Two of these carry a 24 kg spraying drone on its two skids, front and rear, and each forms a left and a right leg. From the ground and the craft's middle, clamps with a 16 mm bore, 12 mm long, hold it 368.5 mm up and 108 mm to either side, under a plate whose underside is at 380 mm and over a tank that reaches 355 mm there. The skids' axes are 219 mm out and 20 mm up, and the legs lean in by 7°; along a leg from that axis, a foot with a 12.8 mm plug and a shoulder at 21 mm is bolted across at 28 mm, in the plane of the legs, and rails are bolted on fore and aft at 96 and 120 mm, all with M3 screws. It must survive a level landing at 4 g.

One bent tube makes both legs and the beam between them, with no joint at the corners, where a welded or bolted knee would be the weak point. Clamps and foot plugs call for 16 mm outside and a 1.5 mm wall.

At 4 g each of the four legs takes 24 x 9.81 x 4 / 4 = 235 N. The clamp's edge is 105 mm inside the skid, so the tube bends there with 24.7 N m. Its section modulus is 227 mm³, which gives 109 MPa. 6063-T6 yields at 170 MPa or more.

That alloy is bent in temper T4, solution-treated but not yet aged, round a 35 mm radius, and aged afterwards to reach its strength. Annealed tube would stay soft, since ageing alone doesn't harden it. The 3.4 mm holes for foot and rails are drilled last, in a fixture, since bending would shift them.

The level part lies between 360.5 and 376.5 mm, so it clears the tank by 5.5 mm and the plate by 3.5 mm.

The part in CadQuery (millimetres):

```python
"""Leg hoop."""

from math import cos, radians, sin, tan
import cadquery as cq

CLEAR = {2.5: 2.9, 3: 3.4, 4: 4.5}
SPLAY = 7
SKID_X = 219
SKID_Z = 20
HOOP_Z = 368.5
HOOP_R = 35
LEG_D, LEG_WALL = 16, 1.5
FOOT_H = 21
FOOT_BOLT = 28
RAIL_AT = (96, 120)
SIGNS = (1, -1)

LEG_WAY = cq.Vector(-sin(radians(SPLAY)), 0, cos(radians(SPLAY)))
LEG_OUT = cq.Vector(cos(radians(SPLAY)), 0, sin(radians(SPLAY)))
LEG_CORNER = (HOOP_Z - SKID_Z) / cos(radians(SPLAY))
# distance from each corner to the ends of its bend
BEND = HOOP_R * tan(radians(90 - SPLAY) / 2)


def on_leg(height, side=1):
    """Point on a leg's axis, as (x, z)."""
    return side * (SKID_X + LEG_WAY.x * height), SKID_Z + LEG_WAY.z * height


def make_leg_hoop():
    top_x = on_leg(LEG_CORNER)[0] - BEND
    path = (
        cq.Workplane("XZ")
        .moveTo(*on_leg(FOOT_H))
        .lineTo(*on_leg(LEG_CORNER - BEND))
        .tangentArcPoint((top_x, HOOP_Z), relative=False)
        .lineTo(-top_x, HOOP_Z)
        .tangentArcPoint(on_leg(LEG_CORNER - BEND, -1), relative=False)
        .lineTo(*on_leg(FOOT_H, -1))
    )
    foot_x, foot_z = on_leg(FOOT_H)
    hoop = (
        cq.Workplane(cq.Plane(origin=(foot_x, 0, foot_z), xDir=(0, 1, 0), normal=LEG_WAY))
        .circle(LEG_D / 2)
        .circle(LEG_D / 2 - LEG_WALL)
        .sweep(path)
    )

    for s in SIGNS:
        x, z = on_leg(FOOT_BOLT, s)
        across = cq.Plane(origin=(x, 0, z), xDir=(0, 1, 0), normal=(s * LEG_OUT.x, 0, LEG_OUT.z))
        hoop = hoop.cut(
            cq.Workplane(across).circle(CLEAR[3] / 2).extrude((LEG_D + 1) / 2, both=True)
        )

    rail_holes = (
        cq.Workplane("XZ")
        .pushPoints([on_leg(height, s) for s in SIGNS for height in RAIL_AT])
        .circle(CLEAR[3] / 2)
        .extrude((LEG_D + 1) / 2, both=True)
    )
    return hoop.cut(rail_holes)


result = make_leg_hoop()
```
